- Removable cover over the front half of a grinding station. One person takes it out by the machine's side door to clean the chamber, with the spindle left in place.
- Datum: the index table's axis; x toward the side door, y rearward.
- The spindle, 220 mm in diameter, stands upright at (234, 283). A rubber lip, bonded on top of the lid, closes the gap to it.
- The lid rests on three edges at one height: a hood that ends at y = 60, the hood's tongue, which reaches to x = 30, and the side wall, whose outer face is at x = 520.
- The fixed roof begins at y = 283 and covers the rear half of the station.
- A second station lies as a mirror image beyond x = 0 and needs its own lid.
- Load: spray from below, and 200 Pa of suction. Pure water and silicon slurry.
- 60 a year for 30 machines.

To come out past a standing spindle, the lid must be open at the rear. It ends at y = 283, on the spindle's axis, with a half-round of 112 mm radius that leaves 2 mm round the spindle. Pulled forward by a little more than that radius, it is free and slides out sideways.

It is a flat piece of 1.9 mm 304 stainless, cut by laser. Suction puts only 200 Pa × 0.106 m² = 21 N on it, and three edges carry it, so it needs no folds. Without folds it can also be turned over, and one shape serves both stations.

The sheet measures 519 × 243 mm. It overlaps the hood by 20 mm and the tongue by 29 mm, so spray meets a lap there and not an open slit. It begins at x = 1, which keeps the two lids 2 mm apart.

At the rear the lid ends at y = 283, where the roof begins, and without a lap the 0.25 mm of play in its screw holes is enough to open a slit to the spray on both sides of the spindle. The lid can't reach back over the roof: to clear the spindle it would have to come 20 mm further forward, and on its way out it passes the post of the chuck cleaner's gantry by only 7 mm. So the roof's designer is asked for tabs on the roof's front edge, cut in one with its sheet, that reach 20 mm forward under the lid, to y = 263: one from x = 0 to 122, which runs on into its mirror image, and one from x = 346 to 517. The roof's top is level with the lid's underside, so the lid lies flat on the tabs and still slides off over them; a strip welded under the roof would leave a gap of 1.9 mm. The hood's designer is asked to end the tongue at y = 262.5, which makes room for the tabs. The model has neither change yet, so the rear joint still has no lap; both must be settled before the lid is made.

Two M4 screws at the front edge, at x = 330 and 490, hold it down. They sit toward the side door, within reach.

CAD program (build123d, mm):

```python
"""Chamber lid. One for each station. For cleaning it slides forward off the spindle, and out by the side door."""

import math
from typing import NamedTuple
from build123d import *

SHEET = 1.9
CHUCK_R, CHUCK_ANGLES = 270, (-90, 30, 150)  # loading, coarse and fine station
WHEEL_OFFSET = 148
ADD, CUT = Mode.ADD, Mode.SUBTRACT
Z = Vector(0, 0, 1)
SIDES = (1, -1)
PITCH = {3: 0.5, 4: 0.7, 5: 0.8, 6: 1, 8: 1.25, 10: 1.5, 12: 1.75, 16: 2, 20: 2.5}
CLEAR = {3: 3.4, 4: 4.5, 5: 5.5, 6: 6.6, 8: 9, 10: 11, 12: 13.5, 16: 17.5, 20: 22}
HEAD = {3: 5.5, 4: 7, 5: 8.5, 6: 10, 8: 13, 10: 16, 12: 18, 16: 24, 20: 30}


def spot(at, point=(0, 0, 0)):
    return (at * Pos(Vector(point))).position


def heading(at, way):
    return spot(at, way) - at.position


def polar(r, angle):
    return r * math.cos(math.radians(angle)), r * math.sin(math.radians(angle))


def grid(xs, ys, zs):
    return [(x, y, z) for x in xs for y in ys for z in zs]


def disc(d, at=((0, 0),), bore=0):
    with BuildSketch() as sketch:
        with Locations(*at):
            Circle(d / 2)
            if bore:
                Circle(bore / 2, mode=CUT)
    return sketch.sketch


def along_z(sketch, z0, z1, mode=ADD):
    """Extrudes a sketch in (x, y)."""
    extrude(Plane.XY.offset(z0) * sketch, z1 - z0, dir=Z, mode=mode)


def block(xs, ys, zs, mode=ADD):
    with Locations((sum(xs) / 2, sum(ys) / 2, sum(zs) / 2)):
        Box(abs(xs[1] - xs[0]), abs(ys[1] - ys[0]), abs(zs[1] - zs[0]), mode=mode)


def drill(spots, way, d, start, end, pointed=False):
    with Locations(*[Plane(Vector(p) + way * end, z_dir=way).location for p in spots]):
        Cylinder(d / 2, end - start, align=(Align.CENTER, Align.CENTER, Align.MAX), mode=CUT)
        if pointed:
            Cone(d / 2, 0, 0.3 * d, align=(Align.CENTER, Align.CENTER, Align.MIN), mode=CUT)


def thread(d, a, b, male=False, pitch=None):
    return {"male": male, "d": d, "pitch": pitch or PITCH[d], "from": [round(v, 3) for v in a], "to": [round(v, 3) for v in b]}


class Screws(NamedTuple):
    """A pattern of cap screws: the heads bear at spots, the shanks point along way and pass through grip before their thread."""
    d: int
    length: int
    grip: float
    spots: list
    way: Vector = -Z

    def moved(self, at):
        return self._replace(spots=[spot(at, p) for p in self.spots], way=heading(at, self.way))

    def clear(self, sink=0):
        drill(self.spots, self.way, CLEAR[self.d], 0, self.grip)
        if sink:
            drill(self.spots, self.way, HEAD[self.d] + (1 if self.d < 8 else 2), -sink, 0)

    def tap(self, through=0):
        drill(self.spots, self.way, self.d, self.grip, self.grip + through if through else self.length + 3 * PITCH[self.d])

    def threads(self):
        return [thread(self.d, Vector(p) + self.way * self.grip, Vector(p) + self.way * (self.length + 2 * PITCH[self.d])) for p in self.spots]


HEAD_X, STATION_Y = polar(CHUCK_R, CHUCK_ANGLES[1])
HEAD_Y = STATION_Y + WHEEL_OFFSET
SPINDLE_D = 220
PAN_X = 520
LID_Z = 462
LID_FRONT = 40
LID_LAP = 20
LIDS_AT = [Pos(0, 0, LID_Z + SHEET), Pos(0, 0, LID_Z + 2 * SHEET) * Rot(0, 180, 0)]  # the left one is turned over
LID_SCREWS = [Screws(4, 6, SHEET, grid((s * 330, s * 490), [LID_FRONT + LID_LAP / 2], [LID_Z + 2 * SHEET])) for s in SIDES]

with BuildPart() as lid:
    block((1, PAN_X), (LID_FRONT, HEAD_Y), (0, SHEET))
    along_z(disc(SPINDLE_D + 4, [(HEAD_X, HEAD_Y)]), 0, SHEET, CUT)
    LID_SCREWS[0].moved(LIDS_AT[0].inverse()).clear()

result = lid.part
```
